Close the open side of a knee lock and carry the outer ends of its two pivots. Datum: the knee axis on the housing's back; x rearward, y up, z outward, in mm.

- Housing face at z 15: R19.5 below, rear edge x 13.5, front edge raked 5.5°.
- Journals: 10 mm at (0, 0), to z 19; 7 mm at (-8.1, 23.3), full width to z 17.1, with an M4 countersunk screw.
- Locating dowels, 3 × 10: (-16, -2.8) and (-12, 43).
- Solenoid: x 0 to 12, y 36.5 to 56.5, top z 19.5. Its 4 mm plunger runs below it at x 6, z 14, down to y 23, with a 7 mm clip at y 29.6 to 32.4 and a cross pin up to z 16.2 at y 25.5 to 27.7.
- A 2 mm pin moves from (2.0, 18.6) to (2.6, 20.1).
- Keep the M4 heads at (-4.6, 56.7) and (-3.5, 67.7) free.
- A 4 mm ball and its spring, 3.3 × 7.2, slide radially at 142°, z 19.4, from radius 11.
- A release lever turns on the plate about the knee axis: keep z 19 to 21.5 free for it to radius 19.5, and to radius 11 at the ball.
- Outer cover: inside z 21.5, rounded R2 into walls that stand 0.2 off the housing's edge; window (1.5, 65), (1.5, 28.5), (20, 12.7), (20, 65), its front corners R2.5 above and R12 below, to z 23.

Each journal pushes with 4.6 kN. 150 a year.

The plate ties two pivots that push apart with 4.6 kN each, so its holes set the material. The small journal bears over 2.1 mm: 4,600 / (7 × 2.1) = 313 MPa. Aluminium 7075-T6, with a yield near 500, holds that at a third of steel's weight. It is milled from both sides and anodised.

The base is 4 mm thick, from z 15 to 19, flush with the large journal. The dowels are pressed into 2.98 mm holes; they fix the plate sideways, so that it really shares the load.

Over the solenoid a hump rises to z 21.3 and leaves a 1.5 mm roof and 0.2 mm to the cover. A pad of the same height holds the ball's track, with a cross cut that gives the spring a flat seat. The moving pin gets a slot 3.2 mm wide. The plunger's pocket in the underside begins at y 22.3, which leaves a web of 0.8 mm beside this slot and 0.7 mm to the plunger's end. Begun at y 21.5, it would leave a web of only 0.06 mm; that would tear in milling, and a flake could jam the lock. The upper front is cut away over the two M4 heads. A land fills the cover's window with a 0.2 mm gap and ends flush at z 23.

CAD program (OpenSCAD, mm):

```openscad
// Cover plate.

$fn = 96;

eps = 0.01;

SINK_M4 = 9;
EDGE = 0.3;  // lead-in and broken edges
PIVOT_D = 10;
SIDE_PLAY = 0.05;
WASHER_T = 0.5;
KNEE_R = 21;
KNEE_REAR = 15;
KNEE_RAKE = 5.5;
KNEE_WAIST_R = 7;
KNEE_T = 23;
COVER_WALL = 1.3;
COVER_ROOF = 1.5;
COVER_GAP = 0.2;
WINDOW = [[1.5, 65], [1.5, 28.5], [20, 12.7], [20, 65]];
WINDOW_RADII = [2.5, 12];
BACK_T = 3.9;
HEAD_T = 10;
PLATE_T = 4;
TOOL_R = 2.1;
HEAD_Z = BACK_T + WASHER_T + SIDE_PLAY;
SEAT_Z = HEAD_Z + HEAD_T + SIDE_PLAY + WASHER_T;
PIVOT_L = SEAT_Z + PLATE_T;
LOCK_ANGLE = 55;
PAWL_U = 14.5;
PAWL_V = 20;
PAWL_PIVOT_D = 7;
LIFT_PIN_UV = [16.4, 9];
LIFT_SLOT_W = 3.2;
COIL_X = 6;
COIL_Y = 36.5;
COIL_Z = 14;
COIL_W = 12;
COIL_L = 20;
COIL_T = 11;
COIL_PLAY = 0.3;
COIL_END_PLAY = 1.2;
PLUNGER_D = 4;
PLUNGER_PIN_Y = 25.5;
PLUNGER_STROKE = 2.2;
CLIP_Y = 29.6;
CLIP_D = 7;
DECK_Y = 51;
HUMP = [-2.2, 27, 60.5];  // front, low, high
PLATE_TOP = 66.5;
DOWEL_TIGHT = 2.98;
BLOCK_DOWEL = [16.2, 190];
WALL_DOWEL = [-12, 43];
DETENT_ANGLE = 142;
DETENT_Z = 19.4;
BALL_D = 4;
BALL_AT = 11;
BALL_PLAY = 0.1;
DETENT_LIFT = 1.8;
DETENT_PAD = [11.5, 7.6];  // from radius, width
DETENT_SPRING = [0.5, 3.3, 5.5, 8.1, 7.2];

function polar(r, angle) = r * [cos(angle), sin(angle)];

function turned(point, angle, about = [0, 0]) =
    let (d = point - about)
    about + [d.x * cos(angle) - d.y * sin(angle), d.x * sin(angle) + d.y * cos(angle)];

function on_lock(u, v) = turned([u, v], LOCK_ANGLE);

PAWL_AT = on_lock(PAWL_U, PAWL_V);
PLUNGER_ROOF = COIL_Z + PLUNGER_D / 2 + 0.5;
LINK_AT = [COIL_X, PLUNGER_PIN_Y];
LINK_ARM = LINK_AT - PAWL_AT;
PAWL_LIFT = atan2(LINK_ARM.y + PLUNGER_STROKE, LINK_ARM.x) - atan2(LINK_ARM.y, LINK_ARM.x);
LIFT_PIN_AT = on_lock(LIFT_PIN_UV[0], LIFT_PIN_UV[1]);
LIFT_PIN_UP = turned(LIFT_PIN_AT, PAWL_LIFT, PAWL_AT);
DOWELS = [polar(BLOCK_DOWEL[0], BLOCK_DOWEL[1]), WALL_DOWEL];
DETENT_SEAT = BALL_AT + sqrt(pow(BALL_D / 2, 2) - pow(DETENT_SPRING[1] / 2 - DETENT_SPRING[0], 2));  // where the spring meets the ball
BODY_INSET = COVER_WALL + COVER_GAP;
HUMP_T = KNEE_T - COVER_ROOF - COVER_GAP - SEAT_Z;

module patch(x0, x1, y0, y1, radius) {
    offset(r = radius) offset(delta = -radius)
        translate([x0, y0]) square([x1 - x0, y1 - y0]);
}

// The knee up to the top of the plate.
module knee_outline(inset = 0) {
    r = KNEE_R - inset;
    rear = KNEE_REAR - inset;
    start = 180 - KNEE_RAKE;
    end = 360 + acos(rear / r);
    front = polar(r, start);
    steps = 180;
    waist_r = KNEE_WAIST_R + inset;
    offset(r = -waist_r) offset(delta = waist_r)
        polygon(concat(
            [for (i = [0:steps]) polar(r, start + (end - start) * i / steps)],
            [[rear, PLATE_TOP],
             [front.x + (PLATE_TOP - front.y) * tan(KNEE_RAKE), PLATE_TOP]]
        ));
}

module window_outline(inset = 0) {
    top_r = WINDOW_RADII[0];
    low_r = WINDOW_RADII[1];
    slope = WINDOW[2] - WINDOW[1];
    low_angle = 90 - atan2(slope.y, slope.x);
    offset(delta = -inset) hull() {
        translate(WINDOW[0] + [top_r, -top_r]) circle(top_r);
        translate(WINDOW[1] + [low_r, low_r / tan(low_angle / 2)]) circle(low_r);
        polygon([WINDOW[2], WINDOW[3], WINDOW[3] - [1, 0]]);
    }
}

// A hole from z = 0 up, with a lead-in at both ends.
module bore(diameter, length, lead = EDGE) {
    r = diameter / 2;
    rotate_extrude()
        polygon([
            [0, -eps], [r + lead, -eps], [r + lead, 0], [r, lead],
            [r, length - lead], [r + lead, length], [r + lead, length + eps], [0, length + eps]
        ]);
}

// A hole from z = 0 down, with a 90 degree countersink.
module countersunk_hole(r, sink_r) {
    translate([0, 0, -KNEE_T]) cylinder(h = KNEE_T + eps, r = r);
    translate([0, 0, r - sink_r]) cylinder(h = sink_r - r + eps, r1 = r, r2 = sink_r + eps);
}

module coil_room() {
    half = COIL_W / 2 + COIL_PLAY;
    patch(COIL_X - half, COIL_X + half, COIL_Y - COIL_END_PLAY, COIL_Y + COIL_L + COIL_END_PLAY, TOOL_R);
    patch(COIL_X - CLIP_D / 2 - 0.4, COIL_X + CLIP_D / 2 + 0.4, CLIP_Y - 1.5, COIL_Y + COIL_L / 2, TOOL_R);
}

module plate_outline() {
    difference() {
        knee_outline(BODY_INSET);
        patch(-KNEE_R - 5, WINDOW[0].x + COVER_GAP, DECK_Y - 2, PLATE_TOP + 5, 3.1);  // clears the two M4 heads
    }
}

module plunger_room() {
    patch(COIL_X - PLUNGER_D, COIL_X + PLUNGER_D, PLUNGER_PIN_Y - 3.2, CLIP_Y + 4, TOOL_R);  // leaves a web of 0.8 beside the moving pin's slot
}

// The ball's track, the spring's, and a cross cut that leaves the spring a flat seat.
module detent_room() {
    ball = BALL_D / 2 + BALL_PLAY;
    coil = DETENT_SPRING[1] / 2 + BALL_PLAY;
    end = DETENT_SEAT + DETENT_SPRING[4];
    rotate(DETENT_ANGLE) {
        hull()
            for (x = [BALL_AT, BALL_AT + DETENT_LIFT])
                translate([x, 0]) circle(ball);
        translate([BALL_AT, -coil]) square([end - 1 - BALL_AT, 2 * coil]);
        patch(end - 2.2, end, -coil - 1, coil + 1, 1.05);
    }
}

module detent_pad() {
    intersection() {
        rotate(DETENT_ANGLE)
            patch(DETENT_PAD[0], 2 * KNEE_R, -DETENT_PAD[1] / 2, DETENT_PAD[1] / 2, 1);
        knee_outline(BODY_INSET + 1.2);
    }
}

module lift_slot() {
    hull()
        for (p = [LIFT_PIN_AT, LIFT_PIN_UP])
            translate(p) circle(d = LIFT_SLOT_W);
}

// Ties both pivots and roofs the solenoid; its bright land shows in the cover's window.
module cover_plate() {
    difference() {
        intersection() {
            translate([0, 0, SEAT_Z]) union() {
                translate([-KNEE_R, -KNEE_R, 0])
                    cube([2 * KNEE_R, KNEE_R + PLATE_TOP + 1, PLATE_T]);
                linear_extrude(HUMP_T) patch(HUMP[0], KNEE_R, HUMP[1], HUMP[2], TOOL_R);
                linear_extrude(HUMP_T) detent_pad();
                linear_extrude(KNEE_T - SEAT_Z) window_outline(COVER_GAP);
            }
            linear_extrude(KNEE_T + 1) plate_outline();
        }
        linear_extrude(COIL_Z + COIL_T / 2 + COIL_PLAY) coil_room();
        translate([0, 0, DETENT_Z - BALL_D / 2 - BALL_PLAY])
            linear_extrude(KNEE_T) detent_room();
        linear_extrude(PLUNGER_ROOF) plunger_room();
        linear_extrude(KNEE_T + eps) lift_slot();
        translate([0, 0, SEAT_Z]) bore(PIVOT_D, PLATE_T);
        translate([PAWL_AT.x, PAWL_AT.y, PIVOT_L])
            countersunk_hole(PAWL_PIVOT_D / 2, SINK_M4 / 2);
        for (p = DOWELS)
            translate([p.x, p.y, SEAT_Z]) rotate([0, 180, 0])
                countersunk_hole(DOWEL_TIGHT / 2, DOWEL_TIGHT / 2 + EDGE);
    }
}

cover_plate();
```
